Under the platform of a picking robot hangs a 20 mm steel shank that carries the gripper. The platform's own bore is 28 mm, too wide to guide it, so a separate part must centre the shank and stop it from turning.

Heights are from the platform's underside, down. The platform is 20 mm thick and has six M4 threads, 10 mm deep, on radius 20.5. The shank's 32 mm shoulder bears upward at 17 mm, and a nut above the platform pulls it tight. A 6 × 6 × 14 mm key sits in the shank from 0 to 14 mm and stands 2.5 mm out.

The gripper pushes sideways with up to 250 N at 63 mm. Mass counts, since the platform accelerates at 5 g. We make 200 robots a year.

The push acts well below the platform, so the shank needs a long bore. Mine runs 22 mm: 17 in the collar and 5 in a spigot that enters the platform. To the bore's middle the push has a lever of 57 mm, or 14 N m, which the bore takes as two forces of about 1 kN.

The collar is turned from 6061 for its low mass. Spigot, upper face and bore are cut in one chucking, so that the shank hangs square and central. A 6 mm keyway, 2.8 mm deep, is broached right through and leaves 1.2 mm of wall in the spigot.

The outside is 58 mm across, which leaves room round the M4 screws. They go in from below, and their button heads, 7.6 mm across on radius 20.5, pass the 32 mm shoulder with 0.7 mm to spare. The nut's pull on the shank also clamps the collar.

The part in build123d (millimetres):

```python
"""Tool collar. z points up from the middle of the platform's thickness, so the platform's underside lies at z = -10."""

import math
from build123d import *

CLEARANCE = {3: 3.4, 4: 4.5, 5: 5.5, 6: 6.6, 8: 9}
PLATFORM_T = 20
PLATFORM_BORE = 28
COLLAR_D = 58
COLLAR_T = 17
COLLAR_SPIGOT_L = 5
COLLAR_SCREW_R = 20.5
COLLAR_SCREWS = 6
STUB_D = 20
KEY_W = 6
KEY_WAY = 2.8


def polar(radius, degrees):
    return radius * math.cos(math.radians(degrees)), radius * math.sin(math.radians(degrees))


def circle_of(radius, count, start=0):
    return [polar(radius, start + 360 * k / count) for k in range(count)]


def half_section(*points):
    """A closed outline of (radius, z) points for a revolve; a third number is the radius of an arc that ends there."""
    with BuildSketch(Plane.XZ) as sketch:
        with BuildLine():
            for a, b in zip(points, (*points[1:], points[0])):
                RadiusArc(a[:2], b[:2], b[2]) if len(b) > 2 else Line(a[:2], b[:2])
        make_face()
    return sketch.sketch


COLLAR_HOLES = circle_of(COLLAR_SCREW_R, COLLAR_SCREWS, 30)
COLLAR_UNDER = -PLATFORM_T / 2 - COLLAR_T


def collar_outside():
    r, spigot, face = COLLAR_D / 2, PLATFORM_BORE / 2 - 0.02, -PLATFORM_T / 2
    return [(spigot - 0.5, face + COLLAR_SPIGOT_L), (spigot, face + COLLAR_SPIGOT_L - 0.5), (spigot, face), (r - 0.5, face), (r, face - 0.5), (r, COLLAR_UNDER + 0.5), (r - 0.5, COLLAR_UNDER)]


top, bore = COLLAR_SPIGOT_L - PLATFORM_T / 2, STUB_D / 2
with BuildPart() as collar:
    revolve(half_section((bore, top), *collar_outside(), (bore + 0.6, COLLAR_UNDER), (bore, COLLAR_UNDER + 0.6)), Axis.Z)
    with Locations(*COLLAR_HOLES):
        Hole(CLEARANCE[4] / 2)
    Box(bore + KEY_WAY, KEY_W, 4 * COLLAR_T, align=(Align.MIN, Align.CENTER, Align.CENTER), mode=Mode.SUBTRACT)

result = collar.part
```
